- Upper half of a bracket by which a drone's cargo head hangs from a cross tube. Two brackets share the load.
- Datum: the tube's axis; heights up from it, widths fore and aft.
- Tube: carbon, 30 mm outside, thin-walled; it must not be crushed, and bare metal must not touch it.
- Lower half: meets this one at the height of the axis.
- Bolts: M3 × 35, upright, 21.5 mm in front of and behind the axis, tightened to 0.9 N m. Their lock nuts, 4 mm high, bear 23.5 mm below the axis.
- Load: the tube pushes up with 196 N on each bracket.
- A control box stands 26 mm in front of the axis.
- Outdoors, in rain and spray.
- Needed: 1,000 a year.

A cap that pinched the tube would load a thin carbon wall with the bolts' force. This one is a true half: its 30.1 mm bore leaves 0.05 mm for epoxy, and its feet land on the lower half. Each bolt's 0.9 N m, about 1,500 N, goes straight through the feet, at some 25 MPa. The epoxy holds the tube and keeps carbon and aluminium apart.

The cap is milled from 6061, 6.5 mm thick along the tube, with 3.4 mm bolt holes. It reaches 25.5 mm from the axis, half a millimetre short of the control box.

The bolt heads sit on ledges 7 mm above the axis. From there to the nuts is 30.5 mm, so a stock 35 mm bolt just passes through the 4 mm nut. Between the ledges the cap rises over the tube and leaves 2.75 mm of metal at the crown. It is anodised black.

The model, in CadQuery:

```python
"""Saddle cap: x runs fore and aft and y up, both from the tube's axis; z runs along the tube from one face of the cap."""

import cadquery as cq

TUBE_D = 30
BOLT_Y = 21.5
SADDLE_T, SADDLE_HALF = 6.5, 25.5
SADDLE_BORE = TUBE_D + 0.1  # the halves meet metal on metal and are bonded to the tube
SADDLE_TOP, SADDLE_CREST = 17.8, 17
SADDLE_LEDGE = 7
CLEAR = {2: 2.4, 2.5: 2.9, 3: 3.4}
EDGE = 0.4  # lead-ins and broken edges


def upright_edges(part, x, y):
    """The pair of edges along z at (x, y) and (-x, y)."""
    return part.edges("|Z").filter(
        lambda e: abs(abs(e.Center().x) - x) < 1e-3 and abs(e.Center().y - y) < 1e-3
    )


half = [(SADDLE_HALF, 0), (SADDLE_HALF, SADDLE_LEDGE), (SADDLE_CREST, SADDLE_LEDGE), (SADDLE_CREST, SADDLE_TOP)]

cap = (
    cq.Workplane("XY")
    .moveTo(SADDLE_BORE / 2, 0)
    .polyline(half + [(-x, y) for x, y in reversed(half)], includeCurrent=True)
    .lineTo(-SADDLE_BORE / 2, 0)
    .threePointArc((0, SADDLE_BORE / 2), (SADDLE_BORE / 2, 0))
    .close()
    .extrude(SADDLE_T)
)
cap = upright_edges(cap, SADDLE_HALF, SADDLE_LEDGE).fillet(0.8)
cap = upright_edges(cap, SADDLE_CREST, SADDLE_LEDGE).fillet(1.7)
cap = upright_edges(cap, SADDLE_CREST, SADDLE_TOP).fillet(1)
cap = cap.faces("<Z or >Z").edges().chamfer(EDGE)

bolt_holes = (
    cq.Workplane("XZ")
    .pushPoints([(x, SADDLE_T / 2) for x in (-BOLT_Y, BOLT_Y)])
    .circle(CLEAR[3] / 2)
    .extrude(-SADDLE_TOP)
)

result = cap.cut(bolt_holes)
```
